This piece closes the rear end of a crawler's side beam and carries the motor housing behind it. Heights are from the drive axis, and distances across from the track's middle plane.

- **In front:** the beam's end, a channel 145 mm wide about the middle plane, from 105 below to 85 above.
- **Behind:** the housing's 8 mm band, 39 to 147 mm inboard. Its two legs meet this piece with their outer faces 87 above and below. A 15 mm motor plate also joins it, 39 to 54 inboard.
- **Through it:** three hydraulic hoses with ends 22 mm wide, 110 inboard, at heights 0 and ±36. They turn inboard here and are fitted last.

The drive axis is 200 mm behind the beam's end. It brings up to 12 kN of weight and 1,340 N m of torque. A 100 × 80 scraper sits behind, centred 22 outboard. Mud and stones. 500 a year, half of them for each side of the crawler.

Beam and housing both end in a flat plane here, so a flat plate does: 15 mm S355, cut by laser, 225 wide and 200 high.

It stands 4 to 6 mm proud of the beam on its free sides, which gives the weld a ledge. On the inboard side it runs on to 147 mm, as far as the band. Above the band's upper leg there are 4 mm left for the seam. The outer corners are rounded by 6 mm.

The hoses are fitted last, so they get a notch open to the inboard edge and not a hole; they are laid in sideways. It is 110 high and 55 deep, with 10 mm corners, and clears the hose ends by 8 mm above and below and 7 beside them.

One plate serves both sides of the crawler. For the other side it is turned front to back. Half a turn in its own plane would also bring the notch inboard, but 18 mm too low, with its upper edge 10 mm into the upper hose end.

The notch leaves strips of 36 mm above and 54 below. These carry the inboard part of the housing where it overhangs the beam, so strain should be measured there first.

CAD program (CadQuery, mm):

```python
"""End plate. Closes the beam and carries the motor housing; the host's hoses come in by the notch.

x runs outboard from the track's middle plane, y up from the plate's mid-height, which is 9 mm below the drive axis.
"""

import cadquery as cq

AXIS_Z = 195  # drive axis; like END_Z, the plate's mid-height, measured from the ground
END_T, END_H, END_Z, END_OUT, END_R = 15, 200, 186, 78, 6
NOTCH_H, NOTCH_DEPTH, NOTCH_R = 110, 55, 10
GUARD_IN = -147

notch = (
    cq.Workplane("XY")
    .center(GUARD_IN, AXIS_Z - END_Z)
    .rect(2 * NOTCH_DEPTH, NOTCH_H)
    .extrude(END_T)
    .edges("|Z")
    .fillet(NOTCH_R)
)

plate = (
    cq.Workplane("XY")
    .center((END_OUT + GUARD_IN) / 2, 0)
    .rect(END_OUT - GUARD_IN, END_H)
    .extrude(END_T)
    .edges("|Z and >X")
    .fillet(END_R)
    .cut(notch)
)

result = plate
```
